This bracket carries a pack of toothed plates on one finger of a small air gripper. Measure from the finger's pivot: x to the tip, y outward, z up from mid-thickness.

- Finger: y ±3.5, z ±3.96, tip at x 21.8. Two M3 threads run along y at x 11.6 and 18.6.
- Plate pack: x 22.8 to 34.8, its top level with the finger's top. One M2 screw from below at x 28.8, y 0, and two 1.5 mm dowels 4 mm each side of it.
- The pack must sit equally far from the pivot on every gripper.
- Grip: 20 N outward at x 28.8, up to 3 mm below the pack's top.
- The gripper's body ends at x 3.9, and the finger swings 15 degrees outward. Shut, at 3.6 degrees inward, the bracket may not cross the centre plane, 8 mm inward of the pivot.
- 1,000 a year.

The pack hangs level with the finger's top, so the holder is an angle: a 2 mm deck over finger and plates, and a 2.8 mm leg down the finger's outer side for the two M3 screws. Their 3.4 mm holes would let the pack wander, so a shoulder 1 mm high under the deck butts on the finger's tip and fixes the distance.

The deck starts at x 7, which leaves 1.2 mm to the body at 15 degrees open. Past the finger it narrows to 6.6 mm. There 20 N on a 6 mm lever bends it with about 8 MPa and, acting up to 4 mm below the deck's middle, twists it with about 11 MPa.

The M2 thread has only the 2 mm deck, five turns, which is a reason for steel. It is milled from 42CrMo4 bright flat and blackened. The dowel holes are reamed to 1.48 mm for a press fit.

The part in CadQuery (millimetres):

```python
"""Near holder."""

import cadquery as cq

M2 = 2
M3_CLEAR = 3.4
EDGE, FINE_EDGE = 0.3, 0.15
FINGER_L, FINGER_W, FINGER_T = 21.8, 7, 7.92
FINGER_HOLES = (11.6, 18.6)
HOLDER_START, HOLDER_STEP, HOLDER_END = 7, 22.8, 34.8
HOLDER_LEG, HOLDER_T, HOLDER_TIP_Y, HOLDER_DROP = 2.8, 2, 3.1, 7.8
STOP_L, STOP_W, STOP_H, STOP_Y = 0.8, 3.2, 1, -2.9  # the holder's shoulder against the finger's tip
NOTCH_X = (HOLDER_STEP + HOLDER_END) / 2
DOWEL_D = 1.5
DOWEL_OFFSET = 4
DOWEL_SEAT_D = 1.48

inner, outer = -FINGER_W / 2, FINGER_W / 2 + HOLDER_LEG

# The deck lies on the finger and carries the plates; the leg is screwed to the finger's outer side
deck = (
    cq.Workplane("XY", origin=(0, 0, FINGER_T / 2))
    .polyline([(HOLDER_START, inner), (HOLDER_END, inner), (HOLDER_END, HOLDER_TIP_Y), (HOLDER_STEP, HOLDER_TIP_Y),
               (HOLDER_STEP, outer), (HOLDER_START, outer)])
    .close()
    .extrude(HOLDER_T)
    .faces(">Z")
    .chamfer(EDGE)
)
leg = (
    cq.Workplane("XY", origin=(HOLDER_START, FINGER_W / 2, FINGER_T / 2 - HOLDER_DROP))
    .box(HOLDER_STEP - HOLDER_START, HOLDER_LEG, HOLDER_DROP, centered=False)
)
holder = (
    deck.union(leg)
    .copyWorkplane(cq.Workplane("XZ", origin=(0, FINGER_W / 2, 0)))
    .pushPoints([(x, 0) for x in FINGER_HOLES])
    .hole(M3_CLEAR)
)

# The shoulder butts on the finger's tip, which sets the plates' distance from the pivot
stop = (
    cq.Workplane("XY", origin=(FINGER_L, STOP_Y, FINGER_T / 2 - STOP_H))
    .box(STOP_L, STOP_W, STOP_H, centered=False)
)
holder = holder.union(stop)

# One screw and two dowels fix the plates from below
underside = cq.Plane(origin=(NOTCH_X, 0, FINGER_T / 2), xDir=(1, 0, 0), normal=(0, 0, -1))
holder = (
    holder.copyWorkplane(cq.Workplane(underside))
    .pushPoints([(0, 0)])
    .hole(M2)
    .copyWorkplane(cq.Workplane(underside))
    .pushPoints([(-DOWEL_OFFSET, 0), (DOWEL_OFFSET, 0)])
    .cskHole(DOWEL_SEAT_D, DOWEL_D + 2 * FINE_EDGE, 90)
)

result = holder
```
